The tractor's sheet hood swings up about hinges along its right edge. A gas spring lifts it, but only at a cross frame halfway along, by the front hinge. The rear panel has to come up with it, so something must tie the two together and keep the open hood from twisting.

Take the cross frame's rear face as datum. The rear panel's inner face is 747.5 mm behind it. The cross frame's top member is 45 mm deep and lies directly under the roof skin, which is 1.5 mm sheet. Between the lamp screws and the roof's bend there is a lane 65 mm wide, centred about 260 mm right of the hood's middle. The rear panel, also 1.5 mm sheet, has rows of vent slots 7 mm high that reach 274 mm right of the middle; the upper three rows begin 12, 25 and 38 mm under the roof skin.

The spring pushes with 600 N at a lever of 138 mm about the hinges. Count on half of that moment, about 41 N m, as twist between the ends. 20 a year, under a painted hood.

Twist is the load, so the section has to be closed. A 40 × 40 × 2 square tube has a torsion constant of 2 × 38³ = 110,000 mm⁴. Under 41 N m over 747.5 mm it turns 0.2°, at a shear stress of 7 MPa. An angle of the same size and wall has only about 200 mm⁴ and would let the rear panel lag far behind.

At 40 mm the tube stays within the 45 mm depth of the cross frame's top member, so its whole end can be welded there, and it fits the 65 mm lane.

It is S235 hollow section, sawn square to 747.5 mm, with no holes or other machining. It is welded to the cross frame and the rear panel and painted with the hood.

The rear end needs sheet to be welded to. With vent slots that reach 274 mm, the tube's lower wall, 38 to 40 mm under the roof skin, stands over the third row for nearly its whole width, and its left wall crosses the two rows above, so as the panel is drawn the tube can't be welded all round. The rear panel's designer is therefore asked, before the panel is cut, to end the right-hand slots of these three rows 230 mm from the hood's middle. The tube's middle is at 258 mm and its left face at 238 mm, which leaves 8 mm of sheet beside it for the weld. That takes 9 cm² from the vents; two more slots of 100 × 7 mm, asked for under the lowest of all the rows of outlets and beginning 155 mm under the roof skin, give back 14 cm². The model below holds only the rail, which keeps its shape.

CAD program (FreeCAD, mm):

```python
"""Hood rail. From the cross frame (BOW below), whose rear face is z = 0, to the rear panel; z runs to the rear. It keeps the open hood from twisting."""

import FreeCAD as App
import Part
from FreeCAD import Vector

BODY_L = 1500
SKIN = 1.5
BOW_Y = 746
BOW_T = 5
LIGHT = (40, 40, 2)


def rounded_bar(width, height, radius, length):
    box = Part.makeBox(width, height, length, Vector(-width / 2, -height / 2, 0))
    corners = [e for e in box.Edges if abs(e.CenterOfMass.z - length / 2) < 0.001]
    return box.makeFillet(radius, corners)


def hollow_section(size, length):
    width, height, wall = size
    outer = rounded_bar(width, height, 2 * wall, length)
    inner = rounded_bar(width - 2 * wall, height - 2 * wall, wall, length)
    return outer.cut(inner)


HOOD_RAIL_L = BODY_L - SKIN - BOW_Y - BOW_T
size = LIGHT
length = HOOD_RAIL_L

result = hollow_section(size, length)
Part.show(result)
```
